This link joins the shoulder and elbow of an 80 kg robot arm. Datum: shoulder axis on the joint face; x to the elbow, z away from the joints.

- Shoulder output disc: 256 across, 4 mm into the link. Three screw clusters about 0°, 120° and 240°: M10 on 230 at ±6.5, ±19.5 and ±32.5°; M16 on 172 at ±10.5°.
- Elbow disc at x 900: 208 across, 4 in. Clusters about 180°, 300° and 60°: M8 on 180 at 0, ±20 and ±30°; M16 on 144 at ±11.5°.
- Each disc also has a 10 mm clocking pin that stands 12 mm out, at (50, 86.6) and (859, −71), and an 8 mm way for draining its grease, at (−113, 0) and (990, 0).
- A 39 mm cable conduit enters over one joint and leaves over the other, clamped at x 125 and 797.
- Buffers, 40 and 36 thick, strike below the joint face at (155, 138), (187, −76), (820.5, 137.5) and (765, −84), facing 108°, −92.5°, 30° and −58°.
- Loads: 7800 N m about the shoulder, 6000 N m sideways, reversing each cycle. Coolant splash.

We build 400 a year.

The sideways load reverses every cycle, so the link wants a closed section and a tough material: ductile iron, sand cast on one core.

Between the joints it is a rounded box, about 215 x 140 at the middle, with 8 mm walls. Over each joint it has to be open, for the screws and the conduit. These openings are its weakest places, so the walls swell to 20 mm at the shoulder and 16 at the elbow. The rims there see an estimated ±87 MPa, still to be tested. Only the +y side has these full walls: on the −y side the openings cut into them over the discs and leave about 11 mm at the shoulder and 9 at the elbow, so the test must gauge those rims too.

The hub floors are 28 mm thick, milled to 26 under the screw heads. A rim 4 mm high centres each output disc. Both hub seats are cut in one clamping, which keeps the two axes parallel.

Cast lugs stand behind the four buffers, and posts inside carry the conduit's clamp plates. The tall sides have 3° of draft so that the pattern leaves the sand.

CAD program (build123d, mm):

```python
"""Lower arm."""

import math
from bisect import bisect
from collections import namedtuple
from functools import cache
from itertools import accumulate
from build123d import *

ARM_LENGTH = 900
STOCK = 3  # on cast faces that are machined
DRAFT = 1.5
SLOPE = math.tan(math.radians(DRAFT))
LEAD_IN = 0.8
DOWELS = {6: 16, 10: 24}  # ISO 8734: diameter, length; half of it stands in each piece
PITCH = {3: 0.5, 4: 0.7, 5: 0.8, 6: 1, 8: 1.25, 10: 1.5, 12: 1.75, 16: 2}
CLEAR = {3: 3.4, 4: 4.5, 5: 5.5, 6: 6.6, 8: 9, 10: 11, 12: 13.5, 16: 17.5, 20: 22}
PLUG_D, PLUG_PITCH, PLUG_LENGTH, PLUG_COLLAR = 10, 1, 8, 14  # grease plug DIN 908 M10x1
Reducer = namedtuple("Reducer", "name size ratio od flange pilot back out carrier pcd screws screw phase sun seal_ring grams")
J1_REDUCER = Reducer("J1 reducer", "320C hollow", 35.61, 448, 26, 370, 72, 57, 320, 424, 16, 12, 11.25, 134, 389, 76000)
J2_REDUCER = Reducer("J2 reducer", "320E", 171, 325, 30, 284, 62, 55, 256, 304, 16, 12, 14, 52, 120, 44000)
J3_REDUCER = Reducer("J3 reducer", "160E", 145, 280, 22, 240, 56, 45, 208, 260, 12, 12, 0, 52, 112, 26400)
J4_REDUCER = Reducer("J4 reducer", "50C hollow", 32.54, 222, 18, 186, 38, 40, 160, 204, 12, 8, 15, 80, 100, 12500)
J6_REDUCER = Reducer("J6 reducer", "25N", 81, 144, 12, 110, 28, 30, 92, 130, 16, 6, 0, 29, 42, 4200)
HUB_PILOT = 4
J2_CLUSTER = [(10, 230, (-32.5, -19.5, -6.5, 6.5, 19.5, 32.5)), (16, 172, (-10.5, 10.5))]
J3_CLUSTER = [(8, 180, (-30, -20, 0, 20, 30)), (16, 144, (-11.5, 11.5))]
CARRIER_DOWELS = {J1_REDUCER: (10, 145, 0), J2_REDUCER: (10, 100, 60), J3_REDUCER: (10, 82, 60), J4_REDUCER: (6, 71, 60), J6_REDUCER: (6, 39, 60)}
J2_MARK_R = 182
J2_MARK_ANGLE = 226
ARM_PARTING, ARM_WALL, HUB_FLOOR = 26, 8, 28
ARM_SLOPE = 2 * SLOPE  # the draft of its tall, flat sides
LOWER_HUB_R, UPPER_HUB_R = 147, 124
ARM_ROWS = [(x, y0, y1, 2, z1, (n, 5), ARM_PARTING) for x, y0, y1, z1, n in [
    (-LOWER_HUB_R, -147, 149, 76, 7), (60, -135, 160, 92, 7), (130, -113, 167, 118, 6), (220, -83, 171, 138, 3.8), (310, -58, 173, 142, 3.4),
    (400, -42, 173, 142, 3.2), (490, -40, 172, 140, 3.2), (580, -48, 169, 137, 3.4), (670, -68, 165, 132, 3.8), (740, -85, 159, 122, 4.2),
    (800, -102, 151, 96, 6), (850, -115, 141, 78, 7), (ARM_LENGTH + UPPER_HUB_R, -124, 128, 66, 7)]]
ARM_WALLS = [20, 18, 12, *5 * [ARM_WALL], 10, 13, 16]  # at the rows between the hubs: thick where the mouths leave the section open
LOWER_MOUTH = [(-133, 0), (-94, 94), (0, 133), (90, 132), (170, 98), (204, 20), (180, -52), (100, -106), (0, -133), (-94, -94)]
UPPER_MOUTH = [(1012, 0), (979, 79), (900, 112), (820, 114), (752, 88), (725, 25), (752, -42), (820, -92), (900, -112), (979, -79)]
HUB_SPOTS = {8: 25, 10: 28, 16: 50}  # the screw seats run together in each cluster
LOWER_PLUG_X, UPPER_PLUG_X, HUB_PLUG_SPOT = -113, ARM_LENGTH + 90, 32
SPARE_SPOTS = [(ARM_LENGTH + 78, -42)]
ARM_PADS, ARM_PAD_SIZE, ARM_PAD_FACE, ARM_PAD_PITCH = [(235, 51, 100), (668, 52, 85)], (70, 26), 144, 50  # x, y, angle
ARM_CLAMPS, ARM_CLAMP_Z = [(125, 30, 12), (797, 28, 166)], 54  # x, y, the way into the arm
Buffer = namedtuple("Buffer", "name wide high thick pitch lug")
J2_BUFFER, J3_BUFFER = Buffer("J2 buffer", 46, 46, 40, 22, 48), Buffer("J3 buffer", 30, 40, 36, 18, 42)
ARM_BUFFERS = [(J2_BUFFER, 155, 138, 108), (J2_BUFFER, 187, -76, -92.5), (J3_BUFFER, ARM_LENGTH - 79.5, 137.5, 30), (J3_BUFFER, ARM_LENGTH - 135, -84, -58)]
ARM_EARTH, MARK_EAR = (172, -34, 34), (28, 26)
ARM_TOOLING = [(152, 8), (149, 32), (141, 57), (770, 7), (774, 32), (783, 57)]  # holes under the anchor plates, by which the casting is bolted down
STOP_R0 = 146
STOP_R1 = 172
STOP_ANGLES = (10, 62)
POINTER_PITCH = 10
POINTER_TIP = 16
POINTER_GAP = 0.5
UP = (0, 0, 1)
DOWN = (0, 0, -1)


def polar(r, angle, x=0, y=0):
    return x + r * math.cos(math.radians(angle)), y + r * math.sin(math.radians(angle))


def ring(pcd, count, phase=0, x=0, y=0):
    return [polar(pcd / 2, phase + 360 * k / count, x, y) for k in range(count)]


POINTER_HOLES = ring(POINTER_PITCH, 2, 90)


def cluster(pcd, angles, phase=0, x=0, y=0):
    return [polar(pcd / 2, phase + third + a, x, y) for third in (0, 120, 240) for a in angles]


def on_z(z, points):
    return [(x, y, z) for x, y in points]


def frame(at, out):
    """The plane through a point that faces out; its x runs along X, or along Y on a face that looks along X."""
    out = Vector(out).normalized()
    along = Vector(0, 1, 0) if abs(out.X) > 0.9 else Vector(1, 0, 0)
    return Plane(origin=at, x_dir=along - out * along.dot(out), z_dir=out)


def turned(profile):
    """A solid about Z from corners (r, z) or (r, z, chamfer)."""
    with BuildPart() as piece:
        with BuildSketch(Plane.XZ):
            with BuildLine():
                Polyline(*chamfered(profile), close=True)
            make_face()
        revolve(axis=Axis.Z)
    return piece.part


def chamfered(profile):
    points = []
    for k, (r, z, *size) in enumerate(profile):
        for other in (profile[k - 1], profile[(k + 1) % len(profile)]) if size else ():
            share = size[0] / math.hypot(other[0] - r, other[1] - z)
            points.append((r + (other[0] - r) * share, z + (other[1] - z) * share))
        if not size:
            points.append((r, z))
    return points


def tube(od, bore, z0, z1):
    return turned([(bore / 2, z0), (od / 2, z0), (od / 2, z1), (bore / 2, z1)])


def drafted(outline, plane, *levels):
    """A cast prism on a plane: outline(inset) at the first level, drawn in by the draft toward the others."""
    with BuildPart() as prism:
        loft([plane.offset(z) * outline(abs(z - levels[0]) * SLOPE).face() for z in sorted(levels)], ruled=True)
    return prism.part


def oblong(w, h, corner, x=0, y=0, angle=0):
    """A rounded rectangle as an outline for drafted(); a corner of half the height makes it a slot or a disc."""
    def outline(inset=0):
        with BuildSketch() as shape:
            with Locations(Location((x, y), angle)):
                if w == h == 2 * corner:
                    Circle(corner - inset)
                elif h == 2 * corner:
                    SlotOverall(w - 2 * inset, h - 2 * inset)
                else:
                    RectangleRounded(w - 2 * inset, h - 2 * inset, max(corner - inset, 1))
        return shape.sketch
    return outline


def disc(d, x=0, y=0):
    return oblong(d, d, d / 2, x, y)


def section(x, y0, y1, z0, z1, n, mid, slope, spans):
    """A link's outline across X: y0 to y1 wide at the parting mid, z0 to z1 deep; n is 2 for an ellipse, 6 for nearly square."""
    y, half, edges = (y0 + y1) / 2, (y1 - y0) / 2, []
    for high, power in zip((z1 - mid, z0 - mid), n):
        lean = min(slope * abs(high), 0.6 * half)
        turns = [k * math.pi / 400 for k in range(401)]
        rise = [abs(math.sin(t)) ** (2 / power) if 0 < k < 400 else 0 for k, t in enumerate(turns)]
        fine = [Vector(x, y + (half - lean * r) * math.copysign(abs(math.cos(t)) ** (2 / power), math.cos(t)), mid + high * r) for t, r in zip(turns, rise)]
        run = [0, *accumulate((b - a).length for a, b in zip(fine, fine[1:]))]
        spots = [(bisect(run, s := run[-1] * k / spans) - 1, s) for k in range(1, spans)]
        points = [fine[0], *(fine[i] + (fine[i + 1] - fine[i]) * ((s - run[i]) / (run[i + 1] - run[i])) for i, s in spots), fine[-1]]
        ways = [Vector(0, -lean, way * high).normalized() * (run[-1] / spans) for way in (1, -1)]
        edges.append(Edge.make_spline(points, ways, parameters=list(range(spans + 1)), scale=False))
    return Wire(edges)


def hub_end(row, depth):
    """Rows that close a link in a half round about Z."""
    x, y0, y1, z0, z1, n, mid = row
    y, rows = (y0 + y1) / 2, []
    for f in (0.12, 0.2, 0.3, 0.4, 0.5, 0.6, 0.7, 0.8, 0.87, 0.93, 0.97, 0.99, 1):
        fz = 1 - (1 - f) ** 4 * 1.3
        rows.append((x + depth * (1 - math.sqrt(1 - f * f)), y + (y0 - y) * f, y + (y1 - y) * f, mid + (z0 - mid) * fz, mid + (z1 - mid) * fz, n, mid))
    return rows


def even(rows, count):
    """Rows at even steps, on curves that pass through the given ones and never overshoot them."""
    flat = [(*r[:5], *(r[5] if isinstance(r[5], tuple) else (r[5], r[5])), r[6]) for r in rows]
    steps = [math.hypot(b[0] - a[0], max(abs(v - u) for u, v in zip(a[1:5], b[1:5]))) for a, b in zip(flat, flat[1:])]
    rates = [[(v - u) / h for u, v in zip(a, b)] for a, b, h in zip(flat, flat[1:], steps)]
    slopes = [rates[0], *([2 * p * q / (p + q) if p * q > 0 else 0 for p, q in zip(a, b)] for a, b in zip(rates, rates[1:])), rates[-1]]
    out = []
    for i in range(count):
        s, k = i * sum(steps) / (count - 1), 0
        while k < len(steps) - 1 and s > steps[k]:
            s, k = s - steps[k], k + 1
        t, h = s / steps[k], steps[k]
        r = [(1 + 2 * t) * (1 - t) ** 2 * a + t * (1 - t) ** 2 * h * p + t * t * (3 - 2 * t) * b + t * t * (t - 1) * h * q
             for a, b, p, q in zip(flat[k], flat[k + 1], slopes[k], slopes[k + 1])]
        out.append((*r[:5], (r[5], r[6]), r[7]))
    return out


def sculpted(rows, count, wall=0, slope=SLOPE, spans=12):
    """A smooth solid along X through rows; with a wall, the room inside it."""
    rows = even([(x, y0 + wall, y1 - wall, z0 + wall, z1 - wall, n, mid) for x, y0, y1, z0, z1, n, mid in rows], count)
    near = [(rows[max(k - 1, 0)], rows[min(k + 1, count - 1)]) for k in range(count)]
    steep = [min(math.hypot(1, max(abs(b[1] - a[1]), abs(b[2] - a[2])) / (b[0] - a[0])), 4) for a, b in near]
    return Solid.make_loft([section(*r, slope * s, spans) for r, s in zip(rows, steep)])


Cut = namedtuple("Cut", "kind out at size depth inner")


def face(out, at, d, inner=0, high=STOCK + 1):
    """A round face; inside inner there is no metal."""
    return Cut("face", out, at, d, high, inner)


def flat(out, at, size, high=STOCK + 1):
    return Cut("flat", out, at, size, high, 0)


def spot(out, at, d, high=STOCK + 1):
    return Cut("spot", out, at, d, high, 0)


def bore(out, at, d, depth, inner=None):
    """An H7 seat with a lead-in, opened from the cast size inner."""
    return Cut("bore", out, at, d, depth, d - 2 * STOCK - 2 * depth * SLOPE if inner is None else inner)


def drill(out, at, d, depth):
    return Cut("drill", out, at, d, depth, 0)


def ream(out, at, d, depth):
    return Cut("ream", out, at, d, depth, 0)


def tap(out, at, d, depth, pitch=None):
    return Cut("tap", out, at, d, depth, pitch or PITCH[d])


def grease_port(name, out, at, length, threaded=PLUG_LENGTH + 6):
    return {f"{name} seat": spot(out, [at], PLUG_COLLAR + 8, 12), f"{name} way": drill(out, [at], PLUG_D - PLUG_PITCH, length),
            name: tap(out, [at], PLUG_D, threaded, PLUG_PITCH)}


def drill_depth(cut):
    """How deep the drill's full diameter goes."""
    return cut.depth + {"tap": 2 * cut.inner, "ream": 1}.get(cut.kind, 0)


@cache
def cutter(kind, size, depth, inner):
    """The metal that one machined feature takes away, standing on its face."""
    cut = Cut(kind, UP, [], size, depth, inner)
    if cut.kind == "flat":
        with BuildPart() as slab:
            extrude(oblong(*cut.size, 10)(), amount=cut.depth)
        return slab.part
    r, deep = cut.size / 2, cut.depth
    if cut.kind == "tick":
        with BuildPart() as vee:
            with BuildSketch(Plane.XZ):
                Polygon((0, -deep), (2 * deep, deep), (-2 * deep, deep), align=None)
            extrude(amount=r, both=True)
        return vee.part
    if cut.kind in ("face", "spot", "back"):
        return tube(cut.size, cut.inner, 0, deep)
    if cut.kind == "bore":
        return turned([(0, 1), (r + LEAD_IN + 1, 1), (r, -LEAD_IN), (r, -deep), (0, -deep)])
    core = r - {"tap": cut.inner / 2, "ream": 0.1}.get(cut.kind, 0)
    step = [(r, -deep), (core, -deep)] if core < r else []
    return turned([(0, 1), (r, 1), *step, (core, -drill_depth(cut)), (0, -drill_depth(cut) - 0.6 * core)])


def machine(cuts):
    """Takes the machined features out of the part that is being built."""
    for kinds in (("face", "flat", "back"), ("bore", "spot"), ("drill", "tick"), ("tap", "ream")):
        if tools := [frame(at, cut.out) * cutter(*cut[:1], *cut[3:]) for cut in cuts.values() if cut.kind in kinds for at in cut.at]:
            add(tools, mode=Mode.SUBTRACT, clean=False)


def casting(skin, room, cuts):
    with BuildPart() as piece:
        add(skin, clean=False)
        add(room, mode=Mode.SUBTRACT, clean=False)
        machine(cuts)
    return piece.part


def placed(plane, points):
    return [tuple(plane.from_local_coords(p)) for p in points]


def dowel_hole(reducer, out, z, turn=0, x=0, spare=1):
    """The hole for a carrier's dowel, in a piece on which the carrier lies turned and shifted so."""
    d, r, angle = CARRIER_DOWELS[reducer]
    return ream(out, on_z(z, [polar(r, angle + turn, x)]), d, DOWELS[d] / 2 + spare)


ARM_HUBS = [("lower", 0, 0, J2_REDUCER, J2_CLUSTER, LOWER_PLUG_X), ("upper", ARM_LENGTH, 180, J3_REDUCER, J3_CLUSTER, UPPER_PLUG_X)]
ARM_PLATES = [Plane(origin=(x, y, ARM_CLAMP_Z), x_dir=(*polar(1, angle), 0), z_dir=UP) for x, y, angle in ARM_CLAMPS]
ARM_PLATE_HOLES = [(50, 27), (50, -27)]
ARM_POSTS = [p for plate in ARM_PLATES for p in placed(plate, ARM_PLATE_HOLES)]
BUFFER_SEATS = [(b, Plane(origin=(*polar(-b.thick, way, x, y), -1 - b.high / 2), x_dir=UP, z_dir=(*polar(1, way), 0))) for b, x, y, way in ARM_BUFFERS]
ARM_MARKS = [Plane(origin=(*polar(r - 2 * POINTER_TIP - POINTER_GAP, angle, x), -HUB_PILOT), x_dir=(*polar(1, angle), 0), z_dir=DOWN)
             for x, r, angle in ((0, J2_MARK_R, J2_MARK_ANGLE - 90), (ARM_LENGTH, (STOP_R0 + STOP_R1) / 2, sum(STOP_ANGLES) / 2 - 90))]
SCREW_FLOOR = HUB_FLOOR - 2


def arm_cuts():
    cuts = {}
    for name, x, phase, reducer, screws, plug_x in ARM_HUBS:
        cuts[f"{name} hub rim"] = face(DOWN, [(x, 0, -HUB_PILOT)], reducer.carrier + 22, reducer.carrier - 12)
        cuts[f"{name} hub seat"] = bore(DOWN, [(x, 0, -HUB_PILOT)], reducer.carrier, HUB_PILOT, 90)
        for d, pcd, angles in screws:
            cuts[f"{name} M{d} holes"] = drill(DOWN, on_z(0, cluster(pcd, angles, phase, x)), CLEAR[d], HUB_FLOOR + 1)
            cuts[f"{name} M{d} seats"] = spot(UP, on_z(SCREW_FLOOR, cluster(pcd, angles, phase, x)), HUB_SPOTS[d])
        cuts |= grease_port(f"{name} drain", UP, (plug_x, 0, SCREW_FLOOR), HUB_FLOOR + STOCK)
        cuts[f"{name} drain seat"] = spot(UP, [(plug_x, 0, SCREW_FLOOR)], HUB_PLUG_SPOT)
        cuts[f"{name} dowel"] = dowel_hole(reducer, DOWN, 0, phase, x)._replace(kind="drill")  # reamed to its very bottom
    for k, (b, at) in enumerate(BUFFER_SEATS, 1):
        cuts[f"buffer {k} screws"] = tap(tuple(at.z_dir), placed(at, ring(b.pitch, 2)), 6, 12)
    return cuts | {
        "tooling holes": drill(DOWN, on_z(0, ARM_TOOLING), CLEAR[10], HUB_FLOOR + 1),
        "pointer beds": face(DOWN, [tuple(at.origin) for at in ARM_MARKS], 46),
        "pointer screws": tap(DOWN, [p for at in ARM_MARKS for p in placed(at, POINTER_HOLES)], 4, 8),
        "spare seat": spot(UP, on_z(SCREW_FLOOR, SPARE_SPOTS), HUB_PLUG_SPOT),
        "earth seat": spot(UP, [ARM_EARTH], 24),
        "earth screw": tap(UP, [ARM_EARTH], 6, 11),
        "pads": flat(UP, [(x, y, ARM_PAD_FACE) for x, y, _ in ARM_PADS], (ARM_PAD_SIZE[1] + 22, ARM_PAD_SIZE[0] + 14)),
        "pad screws": tap(UP, [(*p, ARM_PAD_FACE) for x, y, angle in ARM_PADS for p in ring(ARM_PAD_PITCH, 2, angle, x, y)], 8, 11),
        "post tops": spot(UP, ARM_POSTS, 22),
        "post screws": tap(UP, ARM_POSTS, 6, 12),
    }


ARM_CUTS = arm_cuts()


def buffer_lug(b, at):
    """The outline of the lug behind a buffer's seat, with stock on that seat."""
    middle, way = at.origin + at.z_dir * (STOCK - b.lug) / 2, math.degrees(math.atan2(at.z_dir.Y, at.z_dir.X))
    return oblong(b.lug + STOCK, b.wide + 2, 6, middle.X, middle.Y, way)


@cache
def lower_arm_skin():
    rows = hub_end(ARM_ROWS[0], LOWER_HUB_R) + ARM_ROWS[1:-1] + hub_end(ARM_ROWS[-1], -UPPER_HUB_R)[::-1]
    with BuildPart() as skin:
        add(sculpted(rows, 44, slope=ARM_SLOPE, spans=16))
        add([drafted(disc(reducer.carrier + 18, x), Plane.XY, ARM_PARTING - 6, -HUB_PILOT - STOCK) for _, x, _, reducer, _, _ in ARM_HUBS])
        for _, x, _, reducer, _, _ in ARM_HUBS:  # stock on the seat, and a grease room in its middle
            r = reducer.carrier / 2 - STOCK
            add(Pos(x, 0) * turned([(0, -10), (r, -10), (r - 1, -STOCK), (50, -STOCK), (44, 8), (0, 8)]), mode=Mode.SUBTRACT)
        add([drafted(buffer_lug(b, at), Plane.XY, ARM_PARTING - 4, -1 - b.high) for b, at in BUFFER_SEATS])
        add([drafted(oblong(*MARK_EAR, 6, 8 - MARK_EAR[0] / 2), at, -ARM_PARTING - HUB_PILOT, STOCK) for at in ARM_MARKS])
        add([drafted(oblong(*ARM_PAD_SIZE, 5, x, y, angle), Plane.XY, ARM_PAD_FACE - 22, ARM_PAD_FACE + STOCK) for x, y, angle in ARM_PADS])
    return skin.part


def mouth(outline):
    """The oval opening over a hub."""
    middle = sum(map(Vector, outline), Vector()) / len(outline)
    with BuildPart() as opening:
        for z in (HUB_FLOOR - 1, ARM_PAD_FACE + 40):
            with BuildSketch(Plane.XY.offset(z)):
                with BuildLine():
                    Spline(*[p + (middle - p).normalized() * (z - 2 * HUB_FLOOR) * SLOPE for p in map(Vector, outline[::-1])], periodic=True)
                make_face()
        loft()
    return opening.part


@cache
def lower_arm_room():
    rows = [(x, y0 + wall, y1 - wall, z0 + wall, z1 - wall, n, mid + wall - ARM_WALL) for (x, y0, y1, z0, z1, n, mid), wall in zip(ARM_ROWS[1:-1], ARM_WALLS)]
    with BuildPart() as room:
        add(sculpted(rows, 24, slope=ARM_SLOPE))
        add([mouth(outline) for outline in (LOWER_MOUTH, UPPER_MOUTH)])
        for x, r in ((0, LOWER_HUB_R), (ARM_LENGTH, UPPER_HUB_R)):  # the hubs' floors
            add(Pos(x, 0) * turned([(0, 0), (r + 36, 0), (r, HUB_FLOOR), (0, HUB_FLOOR)]), mode=Mode.SUBTRACT)
        add([drafted(disc(20, x, y), Plane.XY, 0, ARM_CLAMP_Z + STOCK) for x, y, _ in ARM_POSTS], mode=Mode.SUBTRACT)
        add([drafted(oblong(120, 10, 5, 60, y), plate, -ARM_CLAMP_Z, HUB_FLOOR - 2 - ARM_CLAMP_Z) for plate in ARM_PLATES for y in (-56, 56)], mode=Mode.SUBTRACT)
        add([drafted(buffer_lug(b, at), Plane.XY, 0, HUB_FLOOR - 8) for b, at in BUFFER_SEATS], mode=Mode.SUBTRACT)
        add(drafted(disc(22, *ARM_EARTH[:2]), Plane.XY, 0, ARM_EARTH[2] + STOCK), mode=Mode.SUBTRACT)
    return room.part


with BuildPart() as arm:
    add(casting(lower_arm_skin(), lower_arm_room(), ARM_CUTS), clean=False)
    for b, at in BUFFER_SEATS:
        with BuildSketch(at):
            Rectangle(b.high + 2, b.wide + 5)
    extrude(amount=STOCK + 1, mode=Mode.SUBTRACT, clean=False)

result = arm.part
```
